Pilots push a battery lead on to a quadcopter's XT30 plug and pull it off again with some 20 N, many times a day, and this part keeps that plug upright on the roof plate. The plug's body is 10.2 x 5.2 mm and 10.6 mm high, with two corners cut by 1.4 mm; its two 2 mm solder cups, 5 mm apart, stand out 2.4 mm below, and each long flank has a recess 6 mm long, 2.5 mm high and 0.4 mm deep that starts 1.5 mm above the base. Two M2 x 8 screws, 10.2 mm either side of the plug's centre, go through the 1.5 mm roof into lock nuts 2.2 mm high, over a window 15.4 mm wide. Crashes knock the plug sideways; the quantity is 3,000 a year.

The holder should give when the plug is knocked and still keep it in when the battery is pulled off. TPU does both, injection moulded.

A tower 9.2 mm high surrounds the plug with walls 1.55 mm thick at the top and 1° of draft. The seat is 0.3 mm smaller than the plug, so it grips. Grip alone is doubtful against 20 N, so two barbs, 5.6 mm long and 0.4 mm proud, snap into the flank recesses. Their undersides are square and catch; their tops slope to let the plug in. The bearing pressure is 20 / (2 x 5.6 x 0.4) = 4.5 MPa, and the hold is to be tested.

The plug rests on what is left of a 0.8 mm floor. A slot lets the cups through, and a window under the barbs lets the mould form their catch faces. The flange is 2.3 mm thick, so the screws pass right through the lock nuts. A 0.6 mm fillet joins it to the tower.

The model, in CadQuery:

```python
"""Plug holder."""

import math
import cadquery as cq

M2_CLEAR = 2.2
PLUG_HOLE_X = 10.2
XT30 = (10.2, 5.2, 10.6)
XT30_KEY = 1.4
XT30_PITCH = 5
TOWER_WALL, TOWER_H, TOWER_R, FLANGE_T, FLANGE_R, EAR_R, EAR_NECK_R = 1.4, 9.2, 1.4, 2.3, 2.4, 3, 4
TOWER_ROOT_R = 0.6
PLUG_LEDGE, CUP_SLOT, SHUT_OFF = 0.8, 3.4, 4  # the last is the draft of the window under the barbs
RECESS_Z, RECESS, BARB_PLAY = 1.5, (6, 0.4, 2.5), 0.2  # the finger recess in each flank: long, deep, high
Z_BARBS, BARB_L = PLUG_LEDGE + RECESS_Z + BARB_PLAY, RECESS[0] - 2 * BARB_PLAY
GRIP = 0.3  # by which a seat in TPU is smaller than what it holds
DRAFT = 1
SLOPE = math.tan(math.radians(DRAFT))


def flange_outline():
    """Round shoulders beside the plug, which run through hollow necks into an ear round each screw."""
    x, y = XT30[0] / 2, XT30[1] / 2
    d, ra, rb = math.hypot(PLUG_HOLE_X - x, y), FLANGE_R + EAR_NECK_R, EAR_R + EAR_NECK_R
    angle = math.atan2(-y, PLUG_HOLE_X - x) + math.acos((d * d + ra * ra - rb * rb) / (2 * d * ra))
    neck_x, neck_y = x + ra * math.cos(angle), y + ra * math.sin(angle)

    # where the neck touches the shoulder and the ear
    sx, sy = x + FLANGE_R * math.cos(angle), y + FLANGE_R * math.sin(angle)
    ex, ey = PLUG_HOLE_X + (neck_x - PLUG_HOLE_X) * EAR_R / rb, neck_y * EAR_R / rb

    edge_y = y + FLANGE_R
    outline = cq.Workplane("XY").moveTo(-x, -edge_y)
    for side in (1, -1):
        outline = outline.lineTo(side * x, -side * edge_y)
        for px, py in [(sx, -sy), (ex, -ey), (ex, ey), (sx, sy), (x, edge_y)]:
            outline = outline.tangentArcPoint((side * px, side * py), relative=False)
    return outline.close()


def plug_outline(grown=0):
    x, y = XT30[0] / 2 + grown, XT30[1] / 2 + grown
    key = XT30_KEY + grown * (2 - math.sqrt(2))
    return cq.Sketch().polygon(
        [(-x, -y), (x - key, -y), (x, key - y), (x, y - key), (x - key, y), (-x, y), (-x, -y)]
    )


def tower_section(z):
    outline = plug_outline(TOWER_WALL + (TOWER_H - z) * SLOPE).vertices().fillet(TOWER_R)
    return outline.moved(cq.Location((0, 0, z)))


def barb_window():
    """The floor is open under the barbs, whose square faces are formed from below."""
    top = BARB_L / 2
    bottom = top + Z_BARBS * math.tan(math.radians(SHUT_OFF))
    return (
        cq.Workplane("XZ")
        .polyline([(bottom, 0), (top, Z_BARBS), (-top, Z_BARBS), (-bottom, 0)])
        .close()
        .extrude((XT30[1] - GRIP) / 2, both=True)
    )


tower = cq.Workplane("XY").placeSketch(tower_section(FLANGE_T), tower_section(TOWER_H)).loft()
holder = flange_outline().extrude(FLANGE_T).union(tower)

flange_top = holder.faces("|Z").faces(">Z[1]").val()
holder = holder.newObject(flange_top.innerWires()[0].Edges()).fillet(TOWER_ROOT_R)

seat = cq.Workplane("XY", origin=(0, 0, PLUG_LEDGE)).placeSketch(plug_outline(-GRIP / 2)).extrude(TOWER_H)
holder = holder.cut(seat)

# two barbs catch in the plug's recesses when the battery is pulled off
wall, foot = (XT30[1] - GRIP) / 2, Z_BARBS
barbs = (
    cq.Workplane("YZ")
    .polyline([
        (wall - RECESS[1], foot),
        (wall, foot),
        (wall, foot + RECESS[2] - 2 * BARB_PLAY),
        (wall - RECESS[1], foot + RECESS[1]),
    ])
    .close()
    .extrude(BARB_L / 2, both=True)
    .mirror("XZ", union=True)
)
holder = holder.union(barbs)

cup_slot = cq.Workplane("XY").slot2D(XT30_PITCH + CUP_SLOT, CUP_SLOT).extrude(PLUG_LEDGE)
screw_holes = (
    cq.Workplane("XY")
    .pushPoints([(-PLUG_HOLE_X, 0), (PLUG_HOLE_X, 0)])
    .circle(M2_CLEAR / 2)
    .extrude(FLANGE_T)
)

result = holder.cut(cup_slot).cut(barb_window()).cut(screw_holes)
```
